A centrifuge's lid lock is built on one carrier, fixed to the front of a drum of 205 mm radius. Measure x across, height from the bench, and depth out from the drum. The drum has a 5.5 mm hole at height 152, for the lever's M5 pivot, and a 3.4 mm hole at 193, both at x = 0. The lever's 3 mm pin moves on a 50 mm radius through 8.5° and must be stopped at both ends. The carrier also holds a latch plate at height 212, screwed at x = ±21, 9.3 mm out from the drum; a solenoid, screwed at x = -32.5, heights 168 and 186; two microswitches that need setting in height; a lid stop at x = -9.5, height 184; and the foot of a 15 mm spring at x = 32, height 133, 10.5 mm out. Behind the microswitches' screws and the lid stop the drum has 11 mm holes, which leave room for their nuts. A 6 mm panel boss passes at height 135. The lid may pull the pivot upward with 150 N.

So many parts have to keep their places relative to each other that I put them all on one bent sheet: DC01, 1.9 mm, zinc plated because it is hidden and stays dry.

The pivot screw and an M3 stud at height 193 hold it to the drum. Both lie on the centreline of a curved wall, where a flat plate would rock. So a wing at each side, 110 mm over the pair, bends back about 7 mm to stand on the drum.

An arc-shaped slot, 3.6 mm wide, takes the end of the lever's pin, and its ends are the stops. The switches' screws sit in upright slots with 1.6 mm of adjustment, so each can be set against the real lid and lever. Two tabs at the top carry the latch plate on clinch nuts; the solenoid's screws have clinch nuts too, since nobody can hold a nut there once the frame is on the drum. A third tab, with a small tongue, seats the spring. An 8 mm hole clears the panel's boss.

The model, in build123d:

```python
"""Lock frame. Screwed to the drum along its middle; its two wings stand on the drum, so that it can't rock."""

from math import asin, degrees, hypot, radians, sqrt, tan
from build123d import *

DRUM_R = 205
SPACER_D = 7
STRIKER_Z0 = 188
PANEL_Z1 = 212
LATCH_Y = -215.3  # middle of the latch plate's own slot, measured from the drum's axis; the plate's screws lie 1 mm nearer the drum
LATCH_SCREWS = [(s * 21, LATCH_Y + 1) for s in (-1, 1)]
PANEL_SCREWS = [(0, 39.5), (0, 135)]
PANEL_BOSS = 6
LOCK_Y, LOCK_T, LOCK_W, LOCK_YS, LOCK_TAB, LOCK_TAB_Z, LOCK_STUD, LOCK_STUD_D = 152, 1.9, 76, (125, 166, 202), 12, 14, (0, 193), 3
WING_Y, WING_W, WING_SPAN = 184, 16, 110
OVERTRAVEL = 0.6
CLINCH_D = 4.2
SWITCH_SETTING = 1.6
LID_STOP = (-9.5, STRIKER_Z0 - OVERTRAVEL - SPACER_D / 2)
LEVER_SWING = 8.5
LOCK_PIN = (-2.5, 50)
LOCK_PIN_D = 3
LOCK_PIN_R = hypot(*LOCK_PIN)
SOLENOID_Y = 162
SOLENOID_SCREWS = [(-32.5, SOLENOID_Y + y) for y in (6, 24)]
CRANK_W = 8
CRANK_END = 32
SPRING_Z = 10.5
SPRING_L = 15
TONGUE = 3
SEAT_Y = LOCK_Y - CRANK_W / 2 - SPRING_L
SWITCH_HOLES = [(-0.7, -3.4), (21.5, -13.7)]
PIP_OUT = 2.5
PIP_PRESSED = 1.5
LID_SWITCH, LOCK_SWITCH = (10.5, STRIKER_Z0 - PIP_OUT + PIP_PRESSED), (-CRANK_END, LOCK_Y - CRANK_W / 2 - PIP_OUT + PIP_PRESSED)


def facing(at, way):
    """A place whose z axis points that way."""
    return Plane(at, z_dir=way).location


SWITCH_SCREWS = [(at[0] + x, at[1] + y) for at in (LID_SWITCH, LOCK_SWITCH) for x, y in SWITCH_HOLES]


def rounded(points, radii, shift=0):
    """Edges through points, with a radius at each corner, shifted to their left."""
    points = [Vector(p) for p in points]
    ways = [(b - a).normalized() for a, b in zip(points, points[1:])]
    lefts = [Vector(-way.Y, way.X) * shift for way in ways]
    edges, at = [], points[0] + lefts[0]
    for k, r in enumerate([*radii, 0]):
        reach = r and r * tan(radians(ways[k].get_angle(ways[k + 1])) / 2)
        end = points[k + 1] - ways[k] * reach + lefts[k]
        if (end - at).length > 1e-6:
            edges.append(Edge.make_line(at, end))
        at = points[k + 1] + ways[k + 1] * reach + lefts[k + 1] if r else end
        if r:
            edges.append(Edge.make_tangent_arc(end, ways[k], at))
    return edges


def between(one, other):
    """The section between two runs of edges."""
    section = Face(Wire([*one, Edge.make_line(one[-1] @ 1, other[-1] @ 1), *other[::-1], Edge.make_line(other[0] @ 0, one[0] @ 0)]))
    return section if section.normal_at().Z > 0 else -section


def wall(points, radii, thickness):
    """The section of an even wall on the left of a line with rounded corners."""
    return between(rounded(points, radii), rounded(points, radii, thickness))


start = 90 + degrees(asin(-LOCK_PIN[0] / LOCK_PIN_R))
bend_y, slack, (y0, y1, y2) = PANEL_Z1 - 2 * LOCK_T, degrees(0.3 / LOCK_PIN_R), LOCK_YS
wing, seat = WING_SPAN / 2, CRANK_END + LOCK_T / 2
edge = seat - 3 * LOCK_T
with BuildPart() as frame:
    with BuildSketch(Plane.XZ.offset(-WING_Y)):
        add(wall([(wing, sqrt(DRUM_R**2 - (wing - LOCK_T)**2) - DRUM_R), (wing, LOCK_T), (LOCK_W / 2, LOCK_T)], [2 * LOCK_T], LOCK_T))
    extrude(amount=WING_W / 2, both=True)
    mirror(about=Plane.YZ)
    with BuildSketch() as outline:
        Polygon((-LOCK_W / 2, y0), (edge, y0), (edge, y1), (LOCK_W / 2, y1), (LOCK_W / 2, y2), (-LOCK_W / 2, y2), align=None)
        fillet(outline.vertices().filter_by(lambda v: v.X < 0 or v.Y > y0), 3)
        with Locations((0, y1)):
            Rectangle(2 * LATCH_SCREWS[1][0] + LOCK_TAB, bend_y - y1, align=(Align.CENTER, Align.MIN))
        with Locations((0, LOCK_Y)):  # the ends of this slot stop the lock pin
            SlotArc(Edge.make_circle(LOCK_PIN_R, start_angle=start - LEVER_SWING + slack, end_angle=start - slack), LOCK_PIN_D + 0.6, mode=Mode.SUBTRACT)
            Circle(5.1 / 2, mode=Mode.SUBTRACT)
        for spots, d in (([LOCK_STUD], LOCK_STUD_D), (SOLENOID_SCREWS, CLINCH_D), ([LID_STOP], 4.1), (PANEL_SCREWS[1:], PANEL_BOSS + 2)):
            with Locations(*spots):
                Circle(d / 2, mode=Mode.SUBTRACT)
        with Locations(*SWITCH_SCREWS):  # the switches are set with the lid on its stop and the lever at home
            SlotCenterToCenter(SWITCH_SETTING, 3.2, rotation=90, mode=Mode.SUBTRACT)
    extrude(amount=LOCK_T)
    with BuildSketch(Plane.XZ.offset(-y0)):  # the spring's seat, and its tongue
        add(wall([(edge, 0), (seat, 0), (seat, LOCK_TAB_Z)], [2 * LOCK_T], LOCK_T))
    extrude(amount=y0 - SEAT_Y)
    with Locations((CRANK_END, SEAT_Y, SPRING_Z)):
        Box(LOCK_T, 2 * TONGUE, TONGUE)
    for x, y in LATCH_SCREWS:
        with BuildSketch(Plane.YZ.offset(x)):
            add(wall([(bend_y, 0), (PANEL_Z1, 0), (PANEL_Z1, LOCK_TAB_Z)], [2 * LOCK_T], LOCK_T))
        extrude(amount=LOCK_TAB / 2, both=True)
        with Locations(facing((x, PANEL_Z1, -y - DRUM_R), (0, 1, 0))):
            Hole(CLINCH_D / 2, LOCK_T)

result = frame.part
```
